The connector plate at the back of a robot's base has to keep out dust and splashes to IP54. Please design the seal behind it.

From the plate's centre:
- The plate is steel, 250 by 150 mm and 5 thick, with 6 mm corners.
- Six M5 screws pass through it at x −116, 0 and 116, y ±68, into the base.
- The base's opening is 212 by 117 mm with 12 mm corners, and cables leave through it. The face round it is left as cast.

There may be oil mist and grease. The plate comes off for service and goes back on the same seal. 400 a year.

An as-cast face is uneven, so the seal has to be soft and thick enough to follow it. NBR sheet of 2 mm stands oil and grease, and is squeezed to about 1.7 mm. A flat sheet also spares a machined groove in the base.

The outline matches the plate. The window is 214 by 120 mm, a little larger than the opening, so no rubber hangs in the way of the cables. That leaves a band 18 mm wide at the sides and 15 at top and bottom. The six holes are 6 mm. The narrowest rubber is 4 mm, between the holes and the long edges, and 5 mm remain on the window side.

A steel-rule die cuts outline, window and holes in one stroke, and is cheap enough for 400 a year.

CAD program (CadQuery, mm):

```python
"""Connector gasket."""

import cadquery as cq

PANEL_W = 250
PANEL_H = 150
PANEL_CORNER = 6
PANEL_HOLE = 6
GASKET_T = 2
GASKET_WINDOW = (214, 120, 12)
PANEL_SCREWS = [(u, v) for u in (-116, 0, 116) for v in (-68, 68)]


def plate(width, height, corner, thickness):
    return (
        cq.Workplane("XY")
        .rect(width, height)
        .extrude(thickness)
        .edges("|Z")
        .fillet(corner)
    )


def make_connector_gasket():
    screws = (
        cq.Workplane("XY")
        .pushPoints(PANEL_SCREWS)
        .circle(PANEL_HOLE / 2)
        .extrude(GASKET_T)
    )
    return (
        plate(PANEL_W, PANEL_H, PANEL_CORNER, GASKET_T)
        .cut(plate(*GASKET_WINDOW, GASKET_T))
        .cut(screws)
    )


result = make_connector_gasket()
```
